- Holds a battery pack down on a vehicle's floor and keeps it from shifting sideways.
- Datum: the middle of the pack's underside; x forward, y left, z up.
- Pack: 76 (x) x 204 (y) x 94 (z) mm, 2.8 kg.
- Foam pads: two, 4 mm thick, on top of the pack at y ±85; they work at 30 per cent squeeze.
- Floor: M4 threads at (±6.5, ±116), with a seat level with the datum.
- Lid: z 107.
- Cable saddles stick to this piece's two sides; they need a flat face at least 10 mm wide.
- Shocks of 2 g, or 55 N from the pack. A tray holds the pack fore and aft.
- Removed with a hand tool at each battery change.
- 400 a year.

A plain bridge with two feet covers everything asked: hold down, hold sideways, carry the saddles. It is cut by laser from 2 mm S235, folded four times and zinc plated.

The inside height is 96.8 mm, which is the pack plus two pads squeezed from 4 to 2.8 mm. Screwing the feet down sets the squeeze, so nobody has to judge it. The top ends at 98.8, about 8 mm under the lid. Inside, the legs stand 205.2 apart and leave the pack 0.6 mm on each side.

The width is 26 mm, room for two M4 screws side by side in each foot and for the saddles on the legs.

A 2 g shock puts 28 N on each pad, 18 mm from the leg. That is 500 N mm on a section of 17 mm³, or 29 MPa, on top of the pads' own squeeze.

CAD program (build123d, mm):

```python
"""Battery strap."""

from build123d import *

CLEAR = {2.5: 2.9, 3: 3.4, 4: 4.5, 5: 5.5, 6: 6.6}
SHEET, BEND_R = 2, 2  # folded brackets
BATTERY = (76, 204, 94)
BATTERY_PLAY = 0.6
PAD_GAP = 2.8
STRAP_W, STRAP_FOOT, STRAP_SCREW_X, STRAP_SCREW_Y = 26, 124, 6.5, 116
STRAP_HALF = BATTERY[1] / 2 + BATTERY_PLAY


def four(x, y):
    """The corners of a centred rectangle."""
    return [(x, y), (-x, y), (-x, -y), (x, -y)]


def folded(plane, points, t, r):
    """The section of a sheet of thickness t whose middle runs through points, with inside radius r."""
    way = [(Vector(b) - Vector(a)).normalized() for a, b in zip(points, points[1:])]
    left = [Vector(-w.Y, w.X) for w in way]
    out = [left[0], *((a + b) / (1 + a.dot(b)) for a, b in zip(left, left[1:])), left[-1]]
    sides = {s: [Vector(p) + o * (s * t / 2) for p, o in zip(points, out)] for s in (1, -1)}
    with BuildSketch(plane) as section:
        with BuildLine():
            Polyline(sides[1] + sides[-1][::-1], close=True)
        make_face()
        for k, (a, b) in enumerate(zip(way, way[1:]), 1):
            for s in (1, -1):
                fillet(section.vertices().sort_by_distance(sides[s][k])[0], r if s * a.cross(b).Z > 0 else r + t)
    return section.sketch


def hat(plane, half, height, foot, t, r):
    """A bridge with two feet; half and height are those of the room under it."""
    leg, top = half + t / 2, height + t / 2
    return folded(plane, [(-foot, t / 2), (-leg, t / 2), (-leg, top), (leg, top), (leg, t / 2), (foot, t / 2)], t, r)


with BuildPart() as strap:
    extrude(hat(Plane.YZ, STRAP_HALF, BATTERY[2] + PAD_GAP, STRAP_FOOT, SHEET, BEND_R), STRAP_W / 2, both=True)
    with Locations(*four(STRAP_SCREW_X, STRAP_SCREW_Y)):
        Hole(CLEAR[4] / 2)

result = strap.part
```
